Each wheel of an outdoor robot has a coil spring that leans 18° from upright. Design the piece that holds the spring's upper end and stops the wheel's upward travel.

- Above it is a level steel plate, 4 mm thick and 26 mm wide, with a 6.6 mm hole, midway across its width, for an M6 screw from above. The hole's centre on the plate's underside is the datum. The spring's axis passes through it and leans across the plate's width.
- The spring is 30 mm outside and 23 mm inside. Its lower end lies 111.5 mm from the datum along the axis, and its fitted length is 102 mm.
- A rubber buffer, 20 mm across, rises inside the spring from that lower end. At rest its face is 91.5 mm from the datum. It must be stopped after 23 mm.
- Load: 350 N from the spring, 500 N in a shock.
- The piece may not turn or slide on the plate. Coils may brush it without noise or rust.
- Wet and gritty, -10 to 50 °C. 600 a year.

One screw, a leaning spring and a level plate: the piece has to turn the angle and keep its bearing. Acetal suits the brushing coils and doesn't rust. Nearly every surface is round, so it is turned from rod.

A 34 mm flange takes the spring's end. Its top is milled at 18° to lie flat under the plate, 9.5 mm above the spring on the axis. A 2 mm lip left beside the plate's edge, with 0.2 mm of play, stops it turning and sliding. The M6 thread stands square to the mitred face, so the screw goes in upright.

Below the flange a 22 mm spigot centres the 23 mm coil. A cone then leads down to a 15 mm rod, which leaves 4 mm all round for the moving coils. The rod ends 59 mm below the flange, 68.5 mm from the datum, where the buffer meets it after 23 mm. A 500 N shock presses its 14 mm end face with 500 / 154 = 3.2 MPa.

The model, in CadQuery:

```python
"""Spring guide.

The origin is on the spring's axis at the spring's upper end, under the flange, and z runs up the axis, 18 degrees from upright.
The datum under the plate lies 9.5 mm up that axis.
"""

import math
import cadquery as cq

PITCH = {3: 0.5, 4: 0.7, 5: 0.8, 6: 1, 8: 1.25, 10: 1.5}
WHEEL_D = 180
SEAT_UP = 70
BRACKET_T = 4
SPRING_L = 102
SPRING_LEAN = 18  # degrees from upright
GUIDE_FLANGE, GUIDE_SPIGOT, GUIDE_ROD, GUIDE_L, GUIDE_LIP = (34, 16), (22, 10), 15, 59, (2, 0.2)  # the lip: its height and play
SPRING_PLATE_W = 26
TUBE = 25
FRAME_TOP = 295
GUIDE_Z = FRAME_TOP - TUBE - BRACKET_T
GUIDE_TOP = cq.Location((0, 0, (GUIDE_Z - WHEEL_D / 2 - SEAT_UP) / math.cos(math.radians(SPRING_LEAN)) - SPRING_L), (0, 1, 0), -SPRING_LEAN)  # the mitred face, from the datum, z upright and x the way that the spring leans as it rises


def turned(profile):
    """A turned piece, from the diameters and heights round its half section."""
    return cq.Workplane("XZ").polyline([(d / 2, z) for d, z in profile]).close().revolve(360, (0, 0), (0, 1))


def drill_depth(d, depth):
    return depth + 2.5 * PITCH[d]


def tapped_hole(d, depth):
    """What a blind thread takes away, from z = 0 down, with the tap drill's hole and point."""
    core, floor = round(d - PITCH[d], 1), drill_depth(d, depth)
    return turned([(0, 2), (d, 2), (d, -depth), (core, -depth), (core, -floor), (0, -floor - 0.3 * core)])


GUIDE_THREAD = 16


def guide_profile():
    (flange, height), (spigot, lead) = GUIDE_FLANGE, GUIDE_SPIGOT
    return [(GUIDE_ROD - 1, -GUIDE_L), (GUIDE_ROD, -GUIDE_L + 0.5), (GUIDE_ROD, -2 * lead), (spigot, -lead), (spigot, 0), (flange, 0), (flange, height)]


(flange, height), (lip, play) = GUIDE_FLANGE, GUIDE_LIP
mitre = cq.Workplane(cq.Plane(GUIDE_TOP))
# its mitred flange lies flat under the spring plate; a lip behind the plate's edge keeps it from turning and sliding
guide = (
    turned([(0, -GUIDE_L), *guide_profile(), (0, height)])
    .cut(mitre.workplane(offset=lip).rect(2 * flange, 2 * flange).extrude(flange))
    .cut(mitre.center(-SPRING_PLATE_W / 2 - play, 0).box(2 * flange, 2 * flange, lip, centered=(False, True, False)))
    .cut(cq.Workplane(obj=tapped_hole(6, GUIDE_THREAD).val().moved(GUIDE_TOP)))
)

result = guide
```
